Last gear of a 30:1 gearmotor: it turns the output shaft at a third of its pinion's speed and carries 0.72 N m whenever a wheel stalls.

Measure from the shaft's shoulder, backwards, in mm. The shaft enters from the front. Behind the shoulder it has hard, straight knurling 4.28 h9 across the crests, with grooves 0.2 deep, ending at 5.65. The last 0.5 of it tapers down. A bronze bush, 5 bore and 8 outside, stands 0.15 in front of the shoulder, and this gear takes the outward thrust on it.

The pinion has ten teeth, module 0.5, 20 degree pressure angle, shift +0.3, at 10 centres. Its teeth run from 1.85 to 6.15 back. Housing bosses allow 5.9 of radius down to 1.85 back; behind that the wall allows 8.1. Another gear starts at 6.15.

4,000 a year, running in grease.

A third of the speed means 30 teeth. With a shift of -0.3 the tips reach 7.85 mm radius, inside the 8.1 allowed. The teeth are 3.5 mm wide and lie 2.15 to 5.65 mm behind the shoulder, clear of the bosses in front and the gear behind.

A 7.4 mm hub fills the space forward to the shoulder. It lengthens the grip on the shaft and gives a broad face to run against the bush.

A stall puts 720/7.5 = 96 N on the teeth, so they are case-hardened. The hub stays out of the hardening: its wall is 1.6 mm, and a hard skin could crack as the shaft is pressed in. 11SMnPb30 keeps a soft core. The bore is ground to 4.2 mm after hardening, through the case, so the knurl bites up to 0.04 mm a side into soft steel. The lead-in is at the hub end, where the shaft enters.

The part in CadQuery (millimetres):

```python
"""Output gear: z = 0 on the back face of the teeth, 5.65 mm behind the shaft's shoulder; +Z points forward, to the shoulder.

The constants that end in _Z count from the housing's mounting face instead.
"""

import math
import cadquery as cq

NECK_H = 2.5
NECK_LIP = 1.6
MOUNT_BOSS_Z = -6.1
OUTPUT_GEAR = (0.5, 30, -0.3)
PRESSURE_ANGLE, BACKLASH = 20, 0.03
OUTPUT_GEAR_W = 3.5
OUTPUT_HUB_D, OUTPUT_HUB_FILLET, OUTPUT_GEAR_Z = 7.4, 0.5, MOUNT_BOSS_Z - 0.3 - OUTPUT_GEAR_W  # the hub runs against the front bush
OUTPUT_GEAR_BORE = 4.2
LEAD_IN, LEAD_ANGLE = 0.3, 30  # degrees from the axis, so that the lead-in takes little of the hub's face
FRONT_BUSH = (5, 8, 5)
SHAFT_PLAY = 0.15
FRONT_BUSH_Z = NECK_H - NECK_LIP - FRONT_BUSH[2]
SHOULDER_Z = FRONT_BUSH_Z - SHAFT_PLAY
OUTPUT_GEAR_L = SHOULDER_Z - OUTPUT_GEAR_Z


def polar(radius, angle):
    return (radius * math.cos(math.radians(angle)), radius * math.sin(math.radians(angle)))


def slope(height, angle):
    return height * math.tan(math.radians(angle))


def tip_diameter(gear):
    module, teeth, shift = gear
    return module * (teeth + 2 + 2 * shift)


def gear_outline(gear):
    """Involute teeth, the first of them on the X axis."""
    module, teeth, shift = gear
    pressure = math.radians(PRESSURE_ANGLE)
    pitch_r, tip_r = module * teeth / 2, tip_diameter(gear) / 2
    base_r, root_r = pitch_r * math.cos(pressure), tip_r - 2.25 * module
    thickness = module * (math.pi / 2 + 2 * shift * math.tan(pressure)) - BACKLASH

    def half_angle(radius):
        roll = math.acos(min(base_r / radius, 1))
        return math.degrees(thickness / (2 * pitch_r) + math.tan(pressure) - pressure - math.tan(roll) + roll)

    radii = [base_r + (tip_r - base_r) * part for part in (0, 0.15, 0.5, 1)]
    foot, step = half_angle(base_r), 360 / teeth
    outline = cq.Workplane("XY").moveTo(*polar(root_r, -foot))
    for middle in (k * step for k in range(teeth)):
        rising, falling = [[polar(r, middle + side * half_angle(r)) for r in radii] for side in (-1, 1)]
        outline = (
            outline.lineTo(*rising[0])
            .spline(rising[1:], includeCurrent=True)
            .threePointArc(polar(tip_r, middle), falling[-1])
            .spline(falling[-2::-1], includeCurrent=True)
            .lineTo(*polar(root_r, middle + foot))
            .threePointArc(polar(root_r, middle + step / 2), polar(root_r, middle + step - foot))
        )
    return outline.close()


def bore(diameter, length):
    """A through bore from z = 0, with a lead-in at its top."""
    r, mouth = diameter / 2, diameter / 2 + slope(LEAD_IN, LEAD_ANGLE)
    return (
        cq.Workplane("XZ")
        .polyline([(0, 0), (r, 0), (r, length - LEAD_IN), (mouth, length), (0, length)])
        .close()
        .revolve(360, (0, 0), (0, 1))
    )


hub = OUTPUT_HUB_D / 2
gear = (
    gear_outline(OUTPUT_GEAR)
    .extrude(OUTPUT_GEAR_W)
    .union(cq.Workplane("XY").circle(hub).extrude(OUTPUT_GEAR_L))
    .edges(cq.selectors.BoxSelector((-hub, -hub, OUTPUT_GEAR_W - 0.1), (hub, hub, OUTPUT_GEAR_W + 0.1)))
    .fillet(OUTPUT_HUB_FILLET)
    .cut(bore(OUTPUT_GEAR_BORE, OUTPUT_GEAR_L))
)

result = gear
```
